A robot's wrist housing is open on both sides so that its gears can be put in. One cover closes each side and carries the end of the tilting axle. Depths count from the housing's side face, outward positive.

- Housing opening: 64 mm bore; four M3 threads at 45° on a 75 mm circle.
- Axle bearing: 26 mm outside, 8 mm wide, from −5.5 to 2.5 mm. It must not move outward.
- Load at the bearing: about 1.5 kN sideways at peak torque.
- A bought rubber cap, 36 mm across and 2.5 mm thick, closes the outside.
- The wrist's side is a round face about 88 mm across; nothing may overhang it.
- Grease inside, grinding dust and spatter outside. The cover comes off for service.
- 1,000 a year.

The cover's main task is to hold a bearing in line with the housing. A spigot of 63.96 mm fits the 64 mm opening, and the bearing's seat lies mostly inside that spigot. Both are open to the inner side, so they can be turned in one clamping and run true to each other.

Everything but the screw holes is round, so it is turned from 6061 bar, which keeps the wrist light. The bearing presses 1,500 / (26 × 8) = 7 MPa on its seat, little for this alloy.

The seat is 0.01 mm under the bearing's size and ends at a shoulder with a 22 mm opening, which stops the outer ring. Outside that, a 36 mm recess takes the rubber cap. Through the opening the axle's end can be seen with the cap off.

The flange is 86 mm across and 6 mm thick. Four counterbores sink the M3 heads, so dust finds few edges to settle on.

CAD program (OpenSCAD, mm):

```openscad
// Wrist side cover. z counts outward from the middle of the wrist; the housing's side face, the brief's zero, lies at z = 50.

$fn = 192;

edge = 0.5;
snug = 0.01;
slip = 0.04;
eps = 0.01;

screw_clearance = 3.4;
cap_head = 5.5;  // ISO 4762, M3

wrist_half = 50;
cup_d = 64;
side_bearing = 44.5;
side_cover = 56;
side_cap_d = 36;
side_screw_r = 37.5;
diagonals = [45, 135, 225, 315];

cover_d = 86;
bearing_d = 26 - snug;
bearing_floor = 52.5;
bore_d = 22;
cap_seat = 54;
side_screw_seat = 52.5;

module side_cover_blank() {
    spigot_r = (cup_d - slip) / 2;
    cover_r = cover_d / 2;
    bearing_r = bearing_d / 2;
    bore_r = bore_d / 2;
    cap_r = side_cap_d / 2;

    rotate_extrude()
        polygon([
            // outside
            [spigot_r - edge, side_bearing],
            [spigot_r, side_bearing + edge],
            [spigot_r, wrist_half],
            [cover_r - edge, wrist_half],
            [cover_r, wrist_half + edge],
            [cover_r, side_cover - edge],
            [cover_r - edge, side_cover],
            // bore
            [cap_r + edge, side_cover],
            [cap_r, side_cover - edge],
            [cap_r, cap_seat],
            [bore_r + edge, cap_seat],
            [bore_r, cap_seat - edge],
            [bore_r, bearing_floor + edge],
            [bore_r + edge, bearing_floor],
            [bearing_r, bearing_floor],
            [bearing_r, side_bearing + edge],
            [bearing_r + edge, side_bearing]
        ]);
}

// Counterbored clearance hole for a cap screw.
module screw_hole() {
    translate([0, 0, side_screw_seat])
        cylinder(d = cap_head + 1.5, h = side_cover - side_screw_seat + eps);
    translate([0, 0, wrist_half - edge])
        cylinder(d = screw_clearance, h = side_screw_seat - wrist_half + edge + eps);
}

difference() {
    side_cover_blank();
    for (a = diagonals)
        rotate([0, 0, a])
            translate([side_screw_r, 0, 0])
                screw_hole();
}
```
